A long 12 mm ground bar turns inside a hollow shaft in a robot's forearm. This piece joins the bar's rear end to a motor coupling. The datum is the bar's end face; "behind" is towards the motor.

- Bearings of 12 mm bore are threaded onto the bar first, so this piece has to be fitted afterwards.
- Coupling hub: 14 mm bore, 18.5 mm long, 5 mm keyway, its front face 22 mm behind the datum.
- Ball bearing: 15 mm bore, 5 mm wide, from 15 to 10 mm behind the datum. It is located axially by this piece.
- The hollow shaft's bore is 22 mm from 9 mm behind the datum forwards.
- Torque 1.3 N m, reversing; speed up to 5,680 rpm.
- 150 a year.

The bar has to stay plain until its bearings are on, so this end is a separate socket that slips over it. It is turned from 42CrMo4, and its seats are ground to run true at 5,680 rpm.

From the motor it has three diameters: 14 mm for the coupling, with a keyseat for a 5 mm key; 15 mm for the bearing; and 18 mm for the socket, whose shoulder locates the bearing. Every step is larger than the last, so bearing and hub both go on from the rear. The 18 mm body leaves 2 mm all round in the hollow shaft.

The reamed 12 mm socket holds 28 mm of the bar, more than twice its diameter, which keeps the two in line. The wall round it is 3 mm. A 4 mm cross pin takes the torque: 1,300 / 12 = 108 N on each of two sections, under 9 MPa. The pin can end flush, so nothing sticks out into the hollow shaft.

The model, in build123d:

```python
"""Inner shaft rear end. z runs forwards, away from the motor, from the robot's elbow axis (axis 3); the datum, the bar's end face, lies at z = 99."""

import math
from collections import namedtuple
from build123d import *

Motor = namedtuple("Motor", "side corner spigot spigot_h screws key shaft_l length boss boss_h end_thread sockets", defaults=((8, 19), ((18, 50), (-18, 20))))  # sockets, power and feedback: across its side, back from its end
Screws = namedtuple("Screws", "count m circle")
Key = namedtuple("Key", "shaft z width length")  # DIN 6885 A, on the +x side of the shaft
Bearing = namedtuple("Bearing", "bore outside width split")
Round = namedtuple("Round", "start outside inside edge bevels grooves", defaults=((), 0.5, (), ()))
Belt = namedtuple("Belt", "large small centres idler width teeth lead", defaults=(0,))  # x runs from the large pulley to the small; lead: to the first tooth
Hexagon = namedtuple("Hexagon", "flats start end")
Pocket = namedtuple("Pocket", "name at shape depth over lead", defaults=(0, 0))  # over: stock cleared above the mouth; lead: chamfer
Holes = namedtuple("Holes", "name at points kind d depth m sunk pitch spot", defaults=(0, 0, 0, 0))  # m: the screw; sunk: depth of its counterbore; spot: a wider one
COUNTERBORE = {3: 6.5, 4: 8, 5: 10, 6: 11, 8: 15, 10: 18, 12: 20, 16: 30, 18: 25}
KEY_DEPTH = {5: (3, 2.3), 6: (3.5, 2.8)}  # DIN 6885: in the shaft, in the hub


def facing(z, origin=(0, 0, 0), x=None):
    """The plane of a face that looks along z."""
    return Plane(origin, x or ((0, 1, 0) if abs(z[0]) == 1 else (1, 0, 0)), z)


def moved(at, x=0, y=0, z=0, turn=0):
    return Plane(at.location * Pos(x, y, z) * Rot(0, 0, turn))


def polar(radius, angle, x=0, y=0):
    return x + radius * math.cos(math.radians(angle)), y + radius * math.sin(math.radians(angle))


def disc(d, x=0, y=0):
    """An outline is a belt laid anticlockwise round circles (x, y, radius); a negative radius is a hollow."""
    return [(x, y, d / 2)]


def hexagon(flats):
    return [(*polar(flats / math.sqrt(3), 60 * k), 0) for k in range(6)]


def reamed(name, at, points, d, depth):
    return Holes(name, at, points, "reamed", d, depth)


X = (1, 0, 0)
Z = (0, 0, 1)
NZ = (0, 0, -1)
FOREARM = 1100  # axis 3 to the wrist centre
SLIP = 0.04  # off a spigot
PRESS = 0.011  # the middle of m5 on a shaft and of M7 in a housing
GLUE_PLAY = 0.08  # off a shaft whose hub is bedded in retaining compound
PIN_D = 4
WRIST_MOTOR = Motor(60, 79, 50, 3, Screws(4, 5, 70), Key(14, -21, 5, 14), 30, 125, 14, 1, (5, 12))
MOTOR_COLLAR = 12
COUPLING_L = 50
BEARINGS = {
    "698": Bearing(8, 19, 6, 11.5),
    "6701": Bearing(12, 18, 4, 14.2),
    "6901": Bearing(12, 24, 6, 15.8),
    "6802": Bearing(15, 24, 5, 17.9),
    "6902": Bearing(15, 28, 7, 20),
    "6903": Bearing(17, 30, 7, 21.2),
    "6806": Bearing(30, 42, 7, 34),
    "6808": Bearing(40, 52, 7, 44),
}
PLATE_X, PLATE_T = 25, 10  # front face of the motor plate
SHAFT_START = PLATE_X - PLATE_T + MOTOR_COLLAR
BEARING_SPAN = 44.5
LAY_BEARING_X = 154
LAY_FLOOR = LAY_BEARING_X + BEARING_SPAN + BEARINGS["6903"].width
CHEEK_BELT = Belt(56, 35, 85, (36, 16.6), 6, 105)
CROSS_X = -CHEEK_BELT.centres  # the axis of the two short shafts behind the swing body
MITRE_HEX = Hexagon(12, 14, 28.5)
APEX_X = FOREARM + CROSS_X  # along the tube
COUPLING_END = SHAFT_START + COUPLING_L
COUPLING_KEY = WRIST_MOTOR.key._replace(z=COUPLING_END - 9)
COUPLING_SEAT = (COUPLING_KEY.shaft - SLIP, COUPLING_END)
INNER_HEX = Hexagon(MITRE_HEX.flats, APEX_X - MITRE_HEX.end, APEX_X - MITRE_HEX.start)
LAY_HUB_X = 133
OUTER_START = 84
OUTER_END = INNER_HEX.start
LAY_SHAFT = Round(COUPLING_END - 18, [COUPLING_SEAT, (20, LAY_HUB_X), (17 + PRESS, LAY_FLOOR)])
INNER_START, INNER_END, INNER_D, SOCKET_D, SOCKET_L = OUTER_START + 15, OUTER_END - 15, 12, 18, 28
INNER_REAR = Round(LAY_SHAFT.start, [COUPLING_SEAT, (15 + PRESS, OUTER_START + 5), (SOCKET_D, INNER_START + SOCKET_L)], edge=0.3)
INNER_SOCKETS = [reamed("socket", facing(way, (0, 0, z)), [(0, 0)], INNER_D, SOCKET_L + 0.5) for way, z in ((Z, INNER_START + SOCKET_L), (NZ, INNER_END - SOCKET_L))]
CROSS_PINS = [reamed("cross pin", facing(X, (SOCKET_D / 2, 0, z)), [(0, 0)], PIN_D, SOCKET_D + 1) for z in (INNER_START + SOCKET_L / 2, INNER_END - SOCKET_L / 2)]


def outline(shape):
    """The face inside a belt that is laid round circles."""
    if len(shape) == 1:
        x, y, r = shape[0]
        return Face(Wire.make_circle(r, Plane((x, y, 0))))
    spans, edges = [], []
    for (x0, y0, r0), (x1, y1, r1) in zip(shape, shape[1:] + shape[:1]):
        lean = max(-1, min(1, round((r0 - r1) / math.hypot(x1 - x0, y1 - y0), 13)))
        normal = math.degrees(math.atan2(y1 - y0, x1 - x0) - math.acos(lean))
        spans.append((normal, polar(r0, normal, x0, y0), polar(r1, normal, x1, y1)))
    for (x, y, r), (arrive, _, start), (leave, end, onward) in zip(shape, spans[-1:] + spans[:-1], spans):
        if r and math.dist(start, end) > 1e-4:
            turn = (leave - arrive) % 360 if r > 0 else -((arrive - leave) % 360)
            edges.append(Edge.make_three_point_arc(start, polar(r, arrive + turn / 2, x, y), end))
        if math.dist(end, onward) > 1e-4:
            edges.append(Edge.make_line(end, onward))
    return Face(Wire(edges))


def prism(shape, at, height, mode=Mode.ADD, draft=0):
    extrude(at * outline(shape), height, taper=draft, mode=mode)


def spin(profile, at=Plane.XY, mode=Mode.ADD):
    """Revolves corners (diameter, z) about the z of a plane."""
    section = Face(Wire.make_polygon([at.from_local_coords((d / 2, 0, z)) for d, z in profile]))
    revolve(section, Axis(at.origin, at.z_dir), mode=mode)


def staircase(start, steps):
    levels = [start] + [z for _, z in steps]
    return [corner for (d, z), low in zip(steps, levels) for corner in ((d, low), (d, z))]


def section_of(piece):
    """The corners (diameter, z) of a turned piece, its outer edges chamfered."""
    end = piece.outside[-1][1]
    bore = list(piece.inside) + [(0, end)] * (not piece.inside or piece.inside[-1][1] < end)
    points = [Vector(d / 2, z) for d, z in staircase(piece.start, piece.outside) + staircase(piece.start, bore)[::-1]]
    corners = []
    for before, here, after in zip(points[-1:] + points[:-1], points, points[1:] + points[:1]):
        a, b = before - here, after - here
        broken = here.X > 0 and b.cross(a).Z > 0 and min(a.length, b.length) > 2.5 * piece.edge > 0
        legs = next((Vector(across, along) for d, z, across, along in piece.bevels if here == Vector(d / 2, z)), Vector(piece.edge, piece.edge) * broken)
        corners += [here + v.normalized() * abs(v.normalized().dot(legs)) for v in (a, b)] if legs.length else [here]
    return [(2 * p.X, p.Y) for p in corners]


def turned(piece, at=Plane.XY, mode=Mode.ADD):
    spin(section_of(piece), at, mode)


def pilot_drill(holes):
    """Diameter and full depth of the drill that makes or prepares a hole."""
    if holes.kind == "tapped":
        return round(holes.d - holes.pitch, 1), holes.depth + 2 * holes.pitch
    return (holes.d - 0.2, holes.depth + 1) if holes.kind == "reamed" else (holes.d, holes.depth)


def hole_cutters(holes, above=0.5):
    d, depth = pilot_drill(holes)
    steps = ([(holes.spot or COUNTERBORE[holes.m], -holes.sunk)] if holes.sunk else []) + [(holes.d, -holes.depth)] + [(d, -depth)] * (d < holes.d)
    with BuildPart(mode=Mode.PRIVATE) as hole:
        spin([(0, above), *staircase(above, steps), (0, -depth - d / 2 * math.tan(math.radians(20)))])
    return [holes.at.location * Pos(x, y) * hole.solid() for x, y in holes.points]


def machine(cuts):
    """Cuts pockets, seats, flats and holes out of the piece in hand."""
    for cut in cuts:
        if isinstance(cut, Holes):
            add(hole_cutters(cut), mode=Mode.SUBTRACT)
        elif isinstance(cut, Hexagon):
            waste = outline(disc(2 * cut.flats)) - outline(hexagon(cut.flats - GLUE_PLAY))
            extrude(Pos(0, 0, cut.start) * waste, cut.end - cut.start, dir=Z, mode=Mode.SUBTRACT)
        elif cut.lead:
            x, y, r = cut.shape[0]
            mouth = [(2 * (r + cut.lead), 0)] + [(2 * (r + cut.lead), cut.over)] * bool(cut.over)
            spin([(0, -cut.depth), (2 * r, -cut.depth), (2 * r, -cut.lead), *mouth, (0, cut.over)], moved(cut.at, x, y), Mode.SUBTRACT)
        else:
            prism(cut.shape, cut.at.offset(-cut.depth), cut.depth + cut.over, Mode.SUBTRACT)


def key_shape(width, length):
    return [(0, (width - length) / 2, width / 2), (0, (length - width) / 2, width / 2)]


def keyseat(key):
    return Pocket("keyseat", facing(X, (key.shaft / 2, 0, key.z)), key_shape(key.width - PRESS, key.length), KEY_DEPTH[key.width][0], 0.1)


blank = INNER_REAR
cuts = [INNER_SOCKETS[0], keyseat(COUPLING_KEY), CROSS_PINS[0]]

with BuildPart() as piece:
    turned(blank)
    for mouth, root, z, width in blank.grooves:
        spin([(root, z - width / 2), (mouth, z - width / 2), (mouth, z + width / 2), (root, z + width / 2)], mode=Mode.SUBTRACT)
    machine(cuts)

result = piece.part
```
